Please design the cover of a small terminal box that hangs under a vacuum vessel and shields the connections of a temperature sensor. It carries no load beyond a knock or a pull on the cable.

Datum: the centre of the sensor port's flat face, which looks down; z is negative downwards. The port has two tapped M4 holes at y = ±12.5. Between them a feedthrough with a 16.5 mm flange sticks down into the box.

A tray, fitted afterwards from below, closes the bottom and the two ends at x = -30 and x = +15; its underside is at z = -63. Its side tabs are 67.6 mm apart over their outsides, and each has pilots for 2.9 mm tapping screws at x = +5, z = -30 and -52. A top tab, which lies against your underside, has one at x = -21, y = 10.

Indoor air, up to 70 °C. 300 a year.

The tray closes three sides, so the cover needs only the other three: a top and two legs. That is a plain U with two bends, laser-cut and folded, with no tool to pay for.

I use 1.2 mm stainless 304, which needs no paint; tumbling takes the burr off the edges. The legs are 67.6 mm apart inside, so the tray's tabs lie flat against them, and they reach down 63 mm to the tray's underside. The sheet is 45 mm wide, flush with the tray's ends.

The top lies against the port's face. Its 17.5 mm hole clears the feedthrough's flange by 0.5 mm all round, and two 4.5 mm holes take M4 screws from inside the box. Five 3.4 mm holes, one in the top and two in each leg, let the tapping screws through to the tray.

The model, in FreeCAD:

```python
"""Box hood.

x = 0 is the end at the brief's x = -30 and z = 0 the tray's underside, so the
brief's datum lies at (30, 0, 63). BOX_X and PORT_X count from the vessel's axis.
"""

import FreeCAD as App
import Part
from FreeCAD import Vector

BOX_X = -125
BOX_W = 45
BOX_L = 70
BOX_H = 63
BOX_T = 1.2
BOX_SCREW_X, BOX_SCREW_Z, BOX_TOP_SCREW = 35, (11, 33), (9, 10)
HOOD_HOLE = 17.5
PORT_X = -95
PORT_SCREW_Y = 12.5
UP = Vector(0, 0, 1)


def bore(d, point, outward):
    """Cutter through the sheet at a point on its outer face."""
    return Part.makeCylinder(d / 2, 3 * BOX_T, point - outward * (2 * BOX_T), outward)


def rounded_block(width, height, length, radius):
    """Block on z = 0 along x, its two long top edges rounded."""
    block = Part.makeBox(length, width, height, Vector(0, -width / 2, 0))
    edges = [
        e for e in block.Edges
        if e.CenterOfMass.z > height - 0.01 and abs(e.CenterOfMass.y) > width / 2 - 0.01
    ]
    return block.makeFillet(radius, edges)


def make_channel(width, height, length):
    """Sheet bent to a U that opens down at z = 0, its legs at +-y."""
    outer = rounded_block(width, height, length, 2 * BOX_T)
    inner = rounded_block(width - 2 * BOX_T, height - BOX_T, length, BOX_T)
    return outer.cut(inner)


BOX_SCREWS = [(Vector(*BOX_TOP_SCREW, BOX_H), UP)] + [
    (Vector(BOX_SCREW_X, s * BOX_L / 2, z), Vector(0, s, 0)) for s in (-1, 1) for z in BOX_SCREW_Z
]

hood = make_channel(BOX_L, BOX_H, BOX_W)

holes = [bore(3.4, point, outward) for point, outward in BOX_SCREWS]
port = Vector(PORT_X - BOX_X, 0, BOX_H)
holes.append(bore(HOOD_HOLE, port, UP))
for s in (-1, 1):
    holes.append(bore(4.5, port + Vector(0, s * PORT_SCREW_Y, 0), UP))

result = hood.cut(holes).removeSplitter()
Part.show(result)
```
